Inside a solar fuse holder, this contact carries current from a spring cup on the fuse to the mating connector's socket. Datum: the face the cup sits on, plus towards the mate.

- Cup: floor 0.6 thick, hole 3.6, on the minus side, fixed for life. The fuse's end stop must stand at -1.5.
- Housing, entered from the minus side: 7.5 seat ending in a stop at +2.55; two sprung catches closing to 4.6 across, with holding faces at +4.55; 5.5 bore to +13.85, wider beyond.
- Mate: needs a 4.0 pin from +14.3 to a rounded tip at +23.65.
- 20 A continuous, 30 A at most; the fuse beside it gives off up to 4.5 W.
- Axial push of 20 N either way.
- 200,000 a year, at low cost.

Brass is conductive enough here. Lengths over areas add up to 1.4 per mm, so the resistance is 0.09 mΩ and the loss 0.08 W at 30 A, against 4.5 W in the fuse. Copper would gain little for its price.

Turning from bar would waste over half the metal, since the hub is 7.35 mm across and the pin 4. So it is cold headed from 5.4 mm wire: the hub is upset, the pin extruded and the neck rolled. It is then tinned.

The hub stops on the housing's seat. The 4.5 mm neck ends at 4.75, 0.2 past the catches' faces, so they can snap in; the shoulder there overlaps them by 0.4 mm.

The cup is riveted on a 3.5 mm tail. The 5 mm rivet head is 0.9 high and doubles as the fuse's stop. The model shows it already set, too wide for the cup's 3.6 mm hole; the part is headed with a straight tail about 2.35 mm long, which holds the metal for the head. A cone leads from stem to pin, and the tip has a 0.7 mm radius.

The model, in build123d:

```python
"""Pin contact, drawn with its rivet set."""

from build123d import *

fuse_l = 38
barrel_l = 40.1
seal_gap = 1.6
shoulder = barrel_l / 2 + seal_gap
seat_d, seat_to, stem_bore = 7.5, 2.2, 5.5  # take the contact's hub and stem
catch_at = 4.2
catch_bore = 4.6
receptacle_l = 36.5
cup_t = 0.6
rivet_d, head_d, head_h = 3.5, 5, 0.9
fuse_play = 1.6
cup_base = (fuse_l + fuse_play) / 2 + head_h + cup_t - shoulder
hub_d, hub_l = seat_d - 0.15, seat_to - cup_base
stem_d, stem_from, stem_neck_d = stem_bore - 0.1, catch_at - cup_base + 0.2, catch_bore - 0.1
pin_d, pin_from, pin_cone, pin_tip_r = 4, 13.8, 1.3, 0.7
pin_back = 13.2
pin_l = receptacle_l - pin_back - cup_base


def turned(*points):
    """A body of revolution about z, from (diameter, z) along its outline."""
    with BuildPart() as body:
        with BuildSketch(Plane.XZ):
            Polygon((0, points[0][1]), *[(d / 2, z) for d, z in points], (0, points[-1][1]), align=None)
        revolve()
    return body.part


hub = [(rivet_d, 0), (hub_d - 0.4, 0), (hub_d, 0.2), (hub_d, hub_l - 0.2), (hub_d - 0.4, hub_l)]
stem_neck = [(stem_neck_d, hub_l), (stem_neck_d, stem_from), (stem_d, stem_from)]
rivet_head = [(head_d - 0.8, -cup_t - head_h), (head_d, 0.4 - cup_t - head_h), (head_d, -cup_t), (rivet_d, -cup_t)]
tail = rivet_head

with BuildPart() as pin:
    add(turned(*tail, *hub, *stem_neck, (stem_d, pin_from - pin_cone), (pin_d, pin_from), (pin_d, pin_l)))
    fillet(pin.edges().sort_by(Axis.Z)[-1], pin_tip_r)

result = pin.part
```
